Under a robot's serving tray, a shelf holds its sensors in full view of the guests, exposed to splashes. Positions are sideways from the centre line / ahead of the axle, in mm, each on both sides. It lies on two metal bearers, which take the tray's load of up to 110 N from four 16 mm posts, chamfered 0.5 mm at the ends, at 180 / 208 and 384; the posts' M4 screws pass through the shelf. Hexagon spacers, 14 across corners, come down to the bearers at 255 / 190 and 232. M3 screws hold the sensors at 57 and 113 / 400, 40 and 96 / 213, 9 / 392 and 24 / 198, and a junction at 39 left / 352 and 39 right / 318. Two sensors at 68 / 215, 14 above the shelf, look ahead and 35° down, with 30° beams. Upright stays with tabs 20 × 6 stand at 233 / 350. A cable with an 11 mm plug and a sensor's 4 mm cable pass at 150 left / 300. Yearly need: 120.

The bearers take the bending, so the shelf can be a plain plate: 6 mm acrylic, laser-cut, which leaves clear edges that need no polishing. The heat also leaves them stressed, and cement, spirits or cleaner would craze them, so the cut plate is annealed at 80 °C for two hours and cooled slowly before the stays are cemented in. Between post and bearer it is clamped by the screw, and the tray adds about 30 N on 142 mm², or 0.2 MPa. The screw itself squeezes far harder, so it is tightened to only 0.4 N m, which gives about 500 N, or 3.5 MPa; 2 N m, common for M4, would give 18 MPa, and the acrylic would creep. The M3 screws' 5.7 mm heads bear on only 16 mm², where even 0.4 N m would give 41 MPa. They therefore need 9 mm washers and only 0.2 N m, which gives about 330 N on 55 mm², or 6 MPa. Both torques are counted above the drag of the screws' locking patches.

The outline is 564 mm wide at the rear and narrows toward the front, with corners rounded to 30 mm. It reaches 10 mm past the foremost sensor screws.

Acrylic moves with temperature far more than the metal below. The post screws therefore get 6.6 mm holes, and the spacers pass freely through 16 mm ones.

Two windows, 64 mm square with 8 mm corners, let the downward beams through. Their corners are rounded because a sharp one would start a crack. The stays' slots leave 0.2 mm for cement across the tab, and a 16 mm hole passes the cable with its plug on, beside the sensor's cable: 11 + 4 = 15 mm. Sheet sold as 6 mm can be 0.3 mm thicker or more, though, and such a tab does not enter a slot 6.2 mm wide. The slots therefore follow the stays' sheet, and are drawn 6.5 mm wide, for 6.3 mm. Before each batch is cut, the sheet is measured at its thickest and the figure entered in the program as STAY_SHEET, so that thicker sheet fits too.

The part in CadQuery (millimetres):

```python
"""Carrier. Lies on the two bearers, and carries the sensors, their junction and the stays."""

import math
import cadquery as cq

SIDES = (1, -1)  # the robot's left and right; it faces -y
CLEAR = {3: 3.4, 4: 4.5, 5: 5.5, 6: 6.6, 8: 9, 10: 11}


def pair(x, y):
    return [(x, y), (-x, y)]


def corners(x, y, centre=(0, 0)):
    return [(centre[0] + sx * x, centre[1] + sy * y) for sy in SIDES for sx in SIDES]


HOLDER_T = 10
CARRIER = [(282, -155), (282, -270), (245, -410)]
CARRIER_T = 6
MAGNETS = corners(180, 88, (0, -296))
TRAY_RANGERS = pair(85, -398)
TRAY_DIP = 15
TRAY_RANGER_RISE = 14
HOLDER_SCREW = 28
KNEE_RANGERS, KNEE_DIP, KNEE_WINDOW, KNEE_WINDOW_Y = pair(68, -215), 35, 64, -255  # they look down through windows in the carrier
JUNCTION_Y = -335
JUNCTION_EARS = [(39, -17), (-39, 17)]
TRAY_SENSOR = (0, -392)
TRAY_SENSOR_SCREW = 9
CARRIER_HOLE = (150, -300)  # for the tray's lead with its plug, and the infrared sensor's
STAY_Y = -350
STAY_TAB = (223, 243)
STAY_SHEET = 6.3  # the stays' sheet, sold as 6, at its thickest: measure it and enter it here before cutting
DOME_Y = -198
DOME_SCREW = 24
FRAME_X = 255
BAR_BOLTS = (-190, -232)
SPACER_D = 14
CARRIER_BOLTS = [(s * FRAME_X, y) for s in SIDES for y in BAR_BOLTS]


def holder_screws(dip):
    """Under the middle of a holder's foot."""
    return pair(HOLDER_SCREW, round((TRAY_RANGER_RISE - 4) * math.tan(math.radians(dip)) - HOLDER_T / 2))


def carrier_inserts():
    """Under the four rangers' holders and the junction's cover."""
    feet = [(at, holder_screws(TRAY_DIP)) for at in TRAY_RANGERS] + [(at, holder_screws(KNEE_DIP)) for at in KNEE_RANGERS] + [((0, JUNCTION_Y), JUNCTION_EARS)]
    return [(x + u, y + v) for (x, y), screws in feet for u, v in screws]


def carrier_screws():
    return carrier_inserts() + pair(TRAY_SENSOR_SCREW, TRAY_SENSOR[1])


def holes(body, spots, d):
    """Cuts round holes through the plate."""
    return body.faces(">Z").workplane(origin=(0, 0, 0)).pushPoints(spots).hole(d)


def windows(spots, width, height, r):
    """Blocks with rounded corners, to cut from the plate."""
    return cq.Workplane("XY").pushPoints(spots).rect(width, height).extrude(CARRIER_T).edges("|Z").fillet(r)


carrier = (
    cq.Workplane("XY")
    .polyline(CARRIER[::-1] + [(-x, y) for x, y in CARRIER])
    .close()
    .extrude(CARRIER_T)
    .edges("|Z")
    .fillet(30)
)
carrier = holes(carrier, CARRIER_BOLTS, SPACER_D + 2)
carrier = holes(carrier, MAGNETS, CLEAR[6])
carrier = holes(carrier, carrier_screws(), CLEAR[3])
carrier = holes(carrier, pair(DOME_SCREW, DOME_Y), CLEAR[3])
carrier = holes(carrier, [CARRIER_HOLE], 16)
carrier = carrier.cut(windows([(x, KNEE_WINDOW_Y) for x, _ in KNEE_RANGERS], KNEE_WINDOW, KNEE_WINDOW, 8))
carrier = carrier.cut(windows(pair(sum(STAY_TAB) / 2, STAY_Y), STAY_TAB[1] - STAY_TAB[0] + 2, STAY_SHEET + 0.2, 0.8))

result = carrier
```
